Needed: 1,500 a year of the piece that joins a liquid-tight steel conduit to a solenoid coil. It clamps the conduit's end fittings, passes the leads and earths the conduit.

Distances run outwards from a datum 3 mm in front of the coil hub's face:
- Hub: straight 1/2 NPSC female thread, entered by 13.5 mm. A spanner must be able to tighten the joint.
- Conduit ferrule: flange 25 mm across and 2.5 thick. It must rest on metal from 2.5 to 5.0.
- Sealing ring: collar 26 mm across, from 5.0 to 9.0.
- Gland nut: M28×1.5 male thread, 9 mm long, entering from the outer end. When the ring is tight, the nut's shoulder is at 18.7 and must not yet touch.
- Leads: three of 3 mm, pulled through by hand.
- Indoor air, with occasional splashes.

The piece is a cup with a threaded tail. The floor at 2.5 mm carries the ferrule's flange, which makes the earth contact. The 26.5 mm bore takes the ring's collar, and the last 10.5 mm are threaded M28×1.5. The barrel ends at 18.5, so the nut bears on the ring and stops 0.2 mm short.

The tail is 16.5 mm long: 13.5 mm in the hub and 3 mm between hub and collar. Its thread is 1/2-14 NPT, drawn straight but to be cut with a taper of 1:16, so that it jams in the straight hub before the collar can touch. A 14 mm throat passes the leads, and its inner edge is chamfered 0.5 to spare them. Its outer edge, at the floor, is chamfered 0.5 too, because the leads are also pulled over it and a sharp edge could cut their insulation. The floor stays whole from 15 mm across outwards, where the ferrule's flange bears.

Turning from 30 mm hexagon bar leaves a collar 3.6 mm long for the spanner. The barrel is turned to 29.8 mm, just below the flats. That leaves only 0.9 mm over the thread, the weakest place, so the spanner belongs on the collar.

Free-cutting steel suits so much turning and threading; zinc protects it and still conducts.

The part in CadQuery (millimetres):

```python
"""Connector."""

import cadquery as cq

NPT_HALF = (21.3, 1.814, 17.5)
HALF_IN = 13.5
GLAND_THREAD = (28, 1.5, 26.5)
HUB_X = 44.5
CONNECTOR_X = 47.5
CONNECTOR_AF, CONNECTOR_CORNERS, CONNECTOR_HEX_L, CONNECTOR_NECK_D, CONNECTOR_D, CONNECTOR_L = 30, 33.6, 3.6, 28.6, 29.8, 18.5
CONNECTOR_FLOOR, CONNECTOR_TAPPED, CONNECTOR_TAIL = 2.5, 10.5, CONNECTOR_X - HUB_X + HALF_IN
FERRULE_BORE = 14
THROAT_EDGE = 0.5


def turned(*outline):
    """Revolves an outline of (diameter, height) about the Z axis."""
    points = [(d / 2, z) for d, z in outline]
    return cq.Workplane("XZ").polyline(points).close().revolve(360, (0, 0, 0), (0, 1, 0))


def root(thread):
    return round(thread[0] - 1.55 * thread[1], 1)


def relief(thread):
    return round(1.6 * thread[1], 1)


def stud(thread, shoulder, tip):
    """A male thread, with a relief at its shoulder and a chamfer at its tip."""
    d, core, way = thread[0], root(thread), 1 if tip > shoulder else -1
    first, last = shoulder + way * relief(thread), tip - way * (d - core) / 2
    return turned((0, shoulder), (core, shoulder), (core, first), (d, first), (d, last), (core, tip), (0, tip))


tapped = CONNECTOR_L - CONNECTOR_TAPPED

hexagon = (
    cq.Workplane("XY")
    .polygon(6, CONNECTOR_AF, circumscribed=True)
    .extrude(CONNECTOR_HEX_L)
    .rotate((0, 0, 0), (0, 0, 1), 30)
)
collar = (
    turned((0, CONNECTOR_HEX_L), (CONNECTOR_NECK_D, CONNECTOR_HEX_L), (CONNECTOR_D, tapped), (CONNECTOR_D, CONNECTOR_L), (0, CONNECTOR_L))
    .faces(">Z").edges().chamfer(0.3)
)

result = (
    cq.Workplane("XY")
    .circle(CONNECTOR_CORNERS / 2)
    .extrude(CONNECTOR_HEX_L)
    .faces("<Z or >Z").edges().chamfer(0.4)
    .intersect(hexagon)
    .union(collar)
    .union(stud(NPT_HALF, 0, -CONNECTOR_TAIL))
    .faces(">Z").workplane(origin=(0, 0, 0)).hole(GLAND_THREAD[2], CONNECTOR_L - CONNECTOR_FLOOR)
    .faces(">Z").workplane(origin=(0, 0, 0)).hole(GLAND_THREAD[0], CONNECTOR_TAPPED)
    .faces(">Z").workplane(origin=(0, 0, 0)).hole(FERRULE_BORE)
    .edges(cq.selectors.RadiusNthSelector(0)).chamfer(THROAT_EDGE)  # both ends of the throat: the leads are pulled over them
)
```
